When a child pulls a control of a water-driven toy, the syringe's flange pulls on this wall, with up to 19 N from each of four syringes: 16.7 N of air pressure on the 14.5 mm bore and about 2.5 N of seal drag. Measured from the control box's middle, they stand at x -42, -14, 14 and 42 at mid-height, with thumb discs of 16 mm that must pass through the wall and flanges 18 mm wide and 30 high that must not. Five dividers at x -56, -28, 0, 28 and 56 end in tabs 2.5 thick and 10 high, each with a notch 2 mm deep in its top edge that leaves a hook behind the wall, 1.5 mm high where the wall meets it. The box's top and bottom plates are 31 mm apart and 141 long, the top one going on last, and the filled syringes are already in place when the wall is fitted; 30,000 a year.

The wall has to go on over filled syringes and then hold against a pull, so it slides on and drops into place. It is a laser-cut plate of 2.5 mm MDF, 133 x 28 mm with round ends.

Four 17.5 mm holes pass the thumb discs. Each flange still bears on 5 mm of wall above and below its hole.

Five slots, 2.7 x 10.25 mm, are centred 2.1 mm below mid-height. Held 2 mm high, the wall passes the tabs; let down, it sits in their notches with the hooks behind it. If all four controls are pulled at once, the hooks share 76 N on 5 x 1.5 x 2.5 = 19 mm², or 4 MPa.

Two nibs, 5 mm wide, rise 1.5 mm from the upper edge and end just under the top plate. Once that plate is on, the wall cannot lift off its hooks. Between holes and slots 3.9 mm of board remains.

The model, in CadQuery:

```python
"""Flange wall. Takes every pull on a control. It passes the thumb discs and drops behind the hooks of all five tabs."""

import cadquery as cq

T = 2.5  # fibreboard, bought with its face printed
SLOT_PLAY = 0.2  # a slot is this much wider than T, to pass the thickest board
PLAY = 0.25  # between plates that move past each other
TAB = 10
TAB_R = 1
CLEAR = 1
BARREL_D = 16.5
BOX_H = 36
BOX_PITCH, BOX_WALL_L, BOX_WALL_H = 28, 133, 28
BOX_HOOK, BOX_NIB = 2, 5  # the flange wall drops this far behind the dividers' hooks, and its nibs end under the top plate
DIVIDER_X = [k * BOX_PITCH for k in range(-2, 3)]
CONTROL_X = [(k - 1.5) * BOX_PITCH for k in range(4)]

nib_high = (BOX_H - BOX_WALL_H) / 2 - T

result = (
    cq.Workplane("XY")
    .slot2D(BOX_WALL_L, BOX_WALL_H)
    .extrude(T)
    # nibs
    .pushPoints([(x, BOX_WALL_H / 2) for x in CONTROL_X[::3]])
    .rect(BOX_NIB, 2 * nib_high)
    .extrude(T)
    .edges("|Z and >Y")
    .fillet(TAB_R / 2)
    # thumb discs
    .pushPoints([(x, 0) for x in CONTROL_X])
    .circle((BARREL_D + CLEAR) / 2)
    .cutBlind(T)
    # divider tabs
    .pushPoints([(x, -BOX_HOOK - PLAY / 2) for x in DIVIDER_X])
    .rect(T + SLOT_PLAY, TAB + PLAY)
    .cutBlind(T)
)
```
